In each pole of a 1000 A switch, two pairs of moving contacts each bridge two fixed copper fingers; each contact carries 250 A, and a rotor turns it by 70° to open. From the rotor's axis, along which a 6 mm pin passes through the contact, the fingers run from 36 to 60 mm out on opposite sides, 10 mm thick, with flats 7 mm wide between bevels; arc plates begin 54 mm out, and a steel channel, 22.2 mm wide inside with bend radii of 1.25 mm, lies round the contact's back. Springs press each contact on with about 55 N by estimate, and an open pair closes to 8.5 mm, so each contact must climb 0.75 mm onto its finger; it works beside arcs in a cabinet in rooms up to 40 °C, and 16,000 are needed a year.

At 16,000 a year a flat contact should come off a press. I blank it from 4 mm strip of hard copper, which conducts well and keeps its shape under the springs. Silver plating keeps the contact faces from building up a resistant oxide.

The blade is 22 mm wide, which gives 86 mm² and 250 / 86 = 2.9 A/mm². At the 6.2 mm pin hole 61 mm² remains, or 4.1 A/mm², but only over a few millimetres.

The ends are arcs of 52 mm radius about the pin. They overlap each finger by 16 mm and pass at least 2 mm inside the arc plates at any angle.

All four long edges have 1 mm chamfers. On the contact face they lift the blade over the 0.75 mm step onto the finger; on the back they clear the bends of the steel channel. Since both faces and both ends are alike, the blade can't be put in the wrong way round.

The part in CadQuery (millimetres):

```python
"""Knife. The edges of its contact face (+x) lead onto the finger; those of its back clear the bends of its iron."""

import cadquery as cq

FIT = 0.2
KNIFE_R = 52
KNIFE_W = 22
KNIFE_T = 4
KNIFE_LEAD = 1
PACK_PIN = 6

result = (
    cq.Workplane("XY")
    .box(KNIFE_T, KNIFE_W, 2 * KNIFE_R + 2)
    .edges("|Z")
    .chamfer(KNIFE_LEAD)
    .intersect(cq.Workplane("YZ").circle(KNIFE_R).extrude(KNIFE_T, both=True))
    .faces(">X")
    .workplane(origin=(0, 0, 0))
    .hole(PACK_PIN + FIT)
)
```
